This guard covers the upper terminal of each pole in a two-pole breaker. Against the next pole, 17.6 mm away, it must give 25.4 mm through air and 50.8 mm over surfaces. Positions: forward of the rail's face, above its middle, in mm.

- Case: top at 41.5, shoulder at 51.8 forward, nose below 22.5; 15.8 mm wide between 0.9 mm deep flank recesses
- Recesses: open at the top and front; they reach down to 34.5 from 12.5 to 35 forward, to 40.5 from 35 to 41, and to 22.5 from 41 on; the flank's top corner at 12.5, beside the recess, is rounded to 5.5 mm
- Keys: one in each recess, flush with the flank, 41 to 45.5 forward, ramped from 38.5 to 36, underside sloping from 28.5 to 30.5
- Wire: up to 25 mm², entering at 21.9 to 29.4 forward; the live clamp inside reaches 40 up, and the live tongue, at 29.4 to 30.6 forward, 41 up
- M5 screw: 9.5 mm head, axis 33.5 up
- Setting slot: in the case's top, 0 to 2.4 forward, to be sealed
- Room: 17.6 mm wide, 59 up, 66 forward

A 12 mm finger must not reach live metal. Air: -40 to 40 °C. 400,000 a year.

Spacing decides the shape. Two fins rise 16 mm above the wire mouth, so the way through air to the next pole is 16 + 5.2 + 16 = 37 mm. Over the surfaces the shortest way runs round their back edges: 2 x (3 + 20.4 + 2.6) = 52 mm. The dry joint between shield and case still leaves only about 16 mm. That misses the target and must be settled first.

The fins are 1.3 mm thick at the edge, which keeps a 12.4 mm channel for the wire. Two tapered ribs stiffen each one.

I use unfilled PA6 V0 because the 0.7 mm cheeks must spread by about 0.7 mm each to pass the keys. It is moulded along the fins, with three slides.

The wire mouth is 8.4 x 7.5 mm and the screwdriver hole 8 mm, both narrower than the finger; whether its tip can reach the clamp, or the tongue 2 mm below the mouth's rim, is to be tested. The channel's floor and a lip behind it cover the setting slot and reach 1.2 mm past it.

The model, in build123d:

```python
"""Upper shield."""

from build123d import *

POLE = 17.6
HEIGHT = 118
NOSE = 22.5
SHOULDER = 51.8
END = 41.5
SIDE = POLE / 2
SEAT = 5.1
DRAFT = 0.5
PLAY = 0.15
RECESS = 0.9
FIN, FIN_BACK, FIN_FRONT, FIN_GAP, FRAME, FACE, DECK = 7.5, 1.5, 64, 12.4, 48, 55, 43
BORE_D, WELL_D, CHEEK_GAP = 8, 9.6, POLE - 2 * RECESS + 0.4
FIN_RIBS = (12, 42)
KEY_HOOK = [(41, 40.5), (41, 38.5), (45.5, 38.5), (45.5, 30.5), (41, 28.5), (41, NOSE)]
SEAL_BACK = -1.2
UPPER_KEY = [(6.5, END), (12.5, END, 5.5), (12.5, 34.5), (35, 34.5), (35, 40.5), *KEY_HOOK]
TERMINAL = 33.5
TONGUE_T = 1.2
TONGUE = 30
OPENING = 7.5
CAGE_FLOOR = TONGUE - TONGUE_T / 2 - OPENING


def outline(points):
    """A face from corners (x, y) or (x, y, radius)."""
    with BuildSketch() as sketch:
        with BuildLine():
            Polyline(*[p[:2] for p in points], close=True)
        make_face()
        for x, y, radius in (p for p in points if len(p) == 3):
            fillet(sketch.vertices().sort_by_distance((x, y, 0))[0], radius)
    return sketch.face()


def box(x0, y0, x1, y1):
    return Pos((x0 + x1) / 2, (y0 + y1) / 2) * Face.make_rect(abs(x1 - x0), abs(y1 - y0))


def prism(faces, z0, z1, taper=0, mode=Mode.ADD):
    """Extrudes faces of the XY plane from z0 to z1 in the part being built; a taper narrows them toward z1."""
    start = Plane((0, 0, z0), z_dir=(0, 0, z1 - z0))
    solids = [Solid.extrude(Pos(0, 0, z0) * face.face(), (0, 0, z1 - z0)) for face in (faces if isinstance(faces, list) else [faces])]
    add([s.draft(s.faces() - s.faces().filter_by(Plane.XY), start, taper) if taper else s for s in solids], mode=mode)


def pocket(faces, z0, z1, taper=0):
    prism(faces, z0, z1, taper, Mode.SUBTRACT)


def shield(key):
    top, room = HEIGHT / 2, END + PLAY
    with BuildPart() as part:
        prism(outline([(FIN_BACK, NOSE + PLAY), (FIN_FRONT, NOSE + PLAY), (FIN_FRONT, top, 14), (FIN_BACK, top, 8)]), -FIN, FIN)
        prism(box(FIN_BACK, NOSE + PLAY, FACE - 0.5, FRAME), -SIDE, SIDE)
        for side in (1, -1):  # creepage grooves
            pocket(box(FIN_BACK + 1.2, DECK - 0.3, FACE - 1.7, FRAME - 1), side * SIDE, side * FIN)
        # Channel between the fins, behind and before the face plate
        for x0, x1, bottom in ((0, FIN_FRONT + 1, FRAME), (0, FACE - 3, DECK), (FACE - 0.2, FIN_FRONT + 1, NOSE)):
            with BuildSketch(Plane.XZ.offset(-top)):
                add(box(x0, -FIN_GAP / 2, x1, FIN_GAP / 2))
            extrude(amount=top - bottom, taper=DRAFT, mode=Mode.SUBTRACT)
        # Room for the case; the cheeks beside it snap over the case's key
        with BuildSketch(Plane.ZX.offset(NOSE)):
            add(box(-CHEEK_GAP / 2, 0, CHEEK_GAP / 2, SHOULDER + 0.3))
        extrude(amount=room - NOSE, taper=DRAFT, mode=Mode.SUBTRACT)
        with BuildSketch():
            add(outline([(0, END), *key[1 if len(key[1]) == 3 else 0:], (0, NOSE)]))
            offset(amount=PLAY, kind=Kind.INTERSECTION)
        extrude(amount=SIDE, both=True, mode=Mode.SUBTRACT)
        # Wire mouth, which also takes a comb pin 4 x 1.5
        with BuildSketch(Plane.XZ.offset(-DECK)):
            add(box(CAGE_FLOOR, -4.2, CAGE_FLOOR + OPENING, 4.2))
        extrude(amount=2, mode=Mode.SUBTRACT)
        # Slots in the face plate's edge, and the stepped screwdriver hole
        with BuildSketch(Plane.XZ.offset(-FRAME)):
            with Locations((FACE - 1.6, 0)), GridLocations(0, 5.6, 1, 2):
                Rectangle(1.2, 4.6)
        extrude(amount=3, mode=Mode.SUBTRACT)
        with Locations(Plane.YZ.offset(FACE + 0.2) * Pos(TERMINAL, 0)):
            CounterBoreHole(BORE_D / 2, WELL_D / 2, 1.7, depth=4)
    return part.part


with BuildPart() as part:
    add(shield(UPPER_KEY))
    with BuildSketch(Plane.ZX.offset(END + PLAY)):  # tapered ribs on the fins
        with Locations(*[(side * (FIN_GAP / 2 + 0.05), x) for x in FIN_RIBS for side in (1, -1)]):
            Rectangle(2.2, 2.2)
    extrude(amount=15.5, taper=3.3)
    prism(box(SEAL_BACK, END + PLAY, FIN_BACK, DECK), -SEAT - 0.9, SEAT + 0.9)  # seals the calibration slot

result = part.part
```
